This is the middle of a servo joint's body. It holds the motor's stator, joins two end plates and sheds heat to the air. 1,500 a year.

Heights run from the rear face; angles from the side where the leads leave.

- Stator 68 mm across, from 7.5 to 17.5 mm, put in from the rear.
- Front plate seats at 20.5 mm, with a 65.95 mm spigot 2.5 mm long. Rear plate seats at 0, with a 68.00 mm spigot 2 mm long.
- M2.5 screws enter up to 6.4 mm. Front: 73 mm circle, 45° and 67.5° in each quarter. Rear: 73 mm circle, 45° in each quarter; 74 mm circle, 22.5° and every 45° on.
- 3 mm m6 dowels, 7.5 mm deep, on a 73 mm circle: front 84° and 264°, rear 90° and 274°.
- Carries 56 N m of torque and 40 N m of tilt from end to end.
- Stays within the plates' 80 mm diameter.

The outside needs fins and the ends need many holes, all along one axis, so a slice of 6063 extrusion suits: the die makes the fins and the shop saws, bores, taps and reams.

The section has eight groups of five fins, 1.1 mm thick and 3.75 mm deep. Under the groove floor 2 mm of wall remains round the stator. Dowels go in the wide lands. Screws go in the narrow lands and under one shallow groove per group, filled to 78.2 mm across; a full-depth groove would cut into those holes. At 79.5 mm the fins stay 0.25 mm inside the plates' rims.

The bore is 68.05 mm, which leaves a glue gap, and it also centres the rear plate. A 66 mm shoulder, 3 mm long, stops the stator and takes the front spigot. Some screw holes from the two ends lie in line, so each is drilled 9 mm deep and about 1.3 mm stays between the points.

The part in build123d (millimetres):

```python
"""Finned housing."""

import math
from build123d import *

BODY_D = 80
BOND = 0.05  # glue gap on the diameter
LEAD_IN = 0.4
TAP_DRILL = {2.5: 2.05, 3: 2.5, 4: 3.3}
QUARTERS = (0, 90, 180, 270)
HOUSING_D, HOUSING_L = 79.5, 20.5
FIN_T, FIN_R = 1.1, 0.4
FIN_ANGLES = (15, 20, 25, 30, 35)  # mirrored about each wide land
WIDE_LAND, NARROW_LAND, LAND_R = 12.6, 5.8, 1
GROOVE_FLOOR_D, BOSS_FLOOR_D = 72, 78.2
BOSS_ANGLE = 22.5  # the groove over each screw boss is shallow
TIE_PCD, TIE_M = 73, 2.5
TIE_THREAD, TIE_DRILLED = 7.5, 9
COVER_SCREW_ANGLES = [BOSS_ANGLE + 45 * k for k in range(8)]
REAR_SCREW_ANGLES = [q + 45 for q in QUARTERS]  # in the narrow lands
FRONT_SCREW_ANGLES = [q + a for q in QUARTERS for a in (45, 90 - BOSS_ANGLE)]
FRONT_DOWEL_ANGLES, REAR_DOWEL_ANGLES = (84, 264), (90, 274)  # rear plate and cover go on one way only
DOWEL_REAMED, DOWEL_DRILLED, DOWEL_DRILL_D = 7.5, 9, 2.9
DOWEL_SEAT_D = 2.98
SHOULDER_D, SHOULDER_L = 66, 3  # the stator's stop
STATOR_D = 68
COVER_PCD = 74
HOUSING_BORE = [(STATOR_D + BOND, 0, LEAD_IN), (STATOR_D + BOND, HOUSING_L - SHOULDER_L),
                (SHOULDER_D, HOUSING_L - SHOULDER_L), (SHOULDER_D, HOUSING_L, LEAD_IN)]
HOUSING_ENDS = [(BODY_D, HOUSING_L), (BODY_D, 0)]


def chamfered(corners):
    """The (radius, z) points of a closed outline, with its chamfers cut."""
    points = [Vector(c[0] / 2, c[1]) for c in corners]
    out = []
    for k, (here, corner) in enumerate(zip(points, corners)):
        if len(corner) == 2:
            out.append(here)
        else:
            out += [here + (other - here).normalized() * corner[2] for other in (points[k - 1], points[(k + 1) % len(points)])]
    return [(p.X, p.Y) for p in out]


def half_section(corners):
    with BuildSketch(Plane.XZ) as section:
        with BuildLine():
            Polyline(chamfered(corners), close=True)
        make_face()
    return section.sketch


def polar(pcd, angle):
    return pcd / 2 * math.cos(math.radians(angle)), pcd / 2 * math.sin(math.radians(angle))


def on_circle(pcd, angles, z=0, below=False):
    """Places on a bolt circle, each with its x pointing outward; below: for holes that enter from underneath."""
    return [Rot(0, 0, a) * Pos(pcd / 2, 0, z) * Rot(180 * below, 0, 0) for a in angles]


def drilled(d, depth, mouth_d=None, mouth_depth=None):
    """A blind hole below z = 0 with its drill point; the mouth is the tapped or reamed part."""
    mouth = [(mouth_d, 0), (mouth_d, -mouth_depth), (d, -mouth_depth)] if mouth_d else [(d, 0)]
    with BuildPart(mode=Mode.PRIVATE) as hole:
        revolve(half_section([(0, 0), *mouth, (d, -depth), (0, -depth - 0.3 * d)]), Axis.Z)
    return hole.part


def tapped(m, thread, depth):
    return drilled(TAP_DRILL[m], depth, m, thread)


def sector(d, start, end):
    with BuildSketch(mode=Mode.PRIVATE) as pie:
        with BuildLine():
            Polyline(polar(d, end), (0, 0), polar(d, start))
            CenterArc((0, 0), d / 2, start, end - start)
        make_face()
    return pie.sketch


def housing_section():
    """The extrusion's outside: eight groups of five fins between wide and narrow lands."""
    with BuildSketch() as group:
        Circle(GROOVE_FLOOR_D / 2)
        for angle, width in ((0, WIDE_LAND), (45, NARROW_LAND), *((a, FIN_T) for a in FIN_ANGLES)):
            Rectangle(BODY_D, width, rotation=angle)
        add(sector(BOSS_FLOOR_D, FIN_ANGLES[1], FIN_ANGLES[2]))
        add(sector(HOUSING_D, 0, 45), mode=Mode.INTERSECT)
        tips = group.vertices().group_by(lambda v: round(math.hypot(v.X, v.Y), 2))[-1].sort_by(Axis.Y)
        fillet([tips[1], tips[-2]], LAND_R)
        roots = [v for v in group.vertices() if abs(2 * math.hypot(v.X, v.Y) - GROOVE_FLOOR_D) < 0.01]
        fillet([v for v in group.vertices() if any(v.distance_to(c) < 0.01 for c in (*roots, *tips[2:-2]))], FIN_R)
        mirror(about=Plane.XZ)
    with BuildSketch() as section:
        with PolarLocations(0, 4):
            add(group.sketch)
    return section.sketch


with BuildPart() as housing:
    extrude(housing_section(), amount=HOUSING_L)
    revolve(half_section(HOUSING_BORE + HOUSING_ENDS), Axis.Z, mode=Mode.INTERSECT)
    screw_hole, dowel_hole = tapped(TIE_M, TIE_THREAD, TIE_DRILLED), drilled(DOWEL_DRILL_D, DOWEL_DRILLED, DOWEL_SEAT_D, DOWEL_REAMED)
    with Locations(*on_circle(TIE_PCD, FRONT_SCREW_ANGLES, HOUSING_L), *on_circle(TIE_PCD, REAR_SCREW_ANGLES, below=True),
                   *on_circle(COVER_PCD, COVER_SCREW_ANGLES, below=True)):
        add(screw_hole, mode=Mode.SUBTRACT)
    with Locations(*on_circle(TIE_PCD, FRONT_DOWEL_ANGLES, HOUSING_L), *on_circle(TIE_PCD, REAR_DOWEL_ANGLES, below=True)):
        add(dowel_hole, mode=Mode.SUBTRACT)

result = housing.part
```
